Job: the upper half of a clamp that joins a rope hub to the pivot shaft of a flying camera carrier. A matching half closes it from below.

The datum is the shaft's axis, which runs along x; z is up.

1. Shaft: 16 mm in diameter where it is clamped. An M8 bolt passes through it on the z axis.
2. Above, at z = 20, sits a round collar, 44 mm in diameter, and then the hub. The M8 bolt and two M6 screws at y = ±13 draw the whole stack together.
3. A 4 mm dowel at x = 13 keeps hub and collar from turning on the block.
4. Bearing posts stand still at x = ±20 while the block rocks between them.
5. Loads: 330 N of hanging weight and 10.6 Nm of drive torque, reversing, without lash.

Ten a year, used outdoors.

Reversing torque without lash means friction, so the block grips the shaft instead of keying it. It is milled with half of a 16 mm bore, and its lower face stops 0.5 mm above the shaft's axis. With the same on the other half, a 1 mm gap stays open and all the bolt force goes into the grip. At 10 kN in the M8 bolt and friction of 0.15, that holds 2 × 0.15 × 10,000 × 0.008 = 24 Nm, against 10.6.

The block is 36 mm square, which leaves 2 mm to each bearing post. The M6 screws then pass close: 1.7 mm from the shaft's bore and 1.7 mm from the outer face. Such thin walls beside a hard clamp are the reason for 7075.

The dowel's hole is 8 mm deep and ends 4 mm above the shaft.

The part in CadQuery (millimetres):

```python
"""Centre block."""

import cadquery as cq

CLEAR = {2: 2.4, 2.5: 2.7, 3: 3.4, 4: 4.5, 5: 5.5, 6: 6.6, 8: 9}
COLLAR_D = 16
BLOCK = 36
BLOCK_TOP = 20
KING_BORE = 8.1
HUB_SCREW_R = 13
BLOCK_SPLIT = 1


def block_half(z0, z1):
    """Block and cap clamp the cardan shaft. The king bolt and two screws draw them to the hub, and each of the three could carry the dolly alone"""
    collar = cq.Workplane("YZ").circle(COLLAR_D / 2).extrude(BLOCK, both=True)
    return (
        cq.Workplane("XY", origin=(0, 0, z0))
        .rect(BLOCK, BLOCK)
        .extrude(z1 - z0)
        .edges("|Z")
        .fillet(2)
        .cut(collar)
        .faces(">Z")
        .workplane(origin=(0, 0, z1))
        .hole(KING_BORE)
        .pushPoints([(0, HUB_SCREW_R), (0, -HUB_SCREW_R)])
        .hole(CLEAR[6])
    )


result = (
    block_half(BLOCK_SPLIT / 2, BLOCK_TOP)
    .faces(">Z")
    .workplane(origin=(HUB_SCREW_R, 0, BLOCK_TOP))
    .hole(4, 8)
)
```
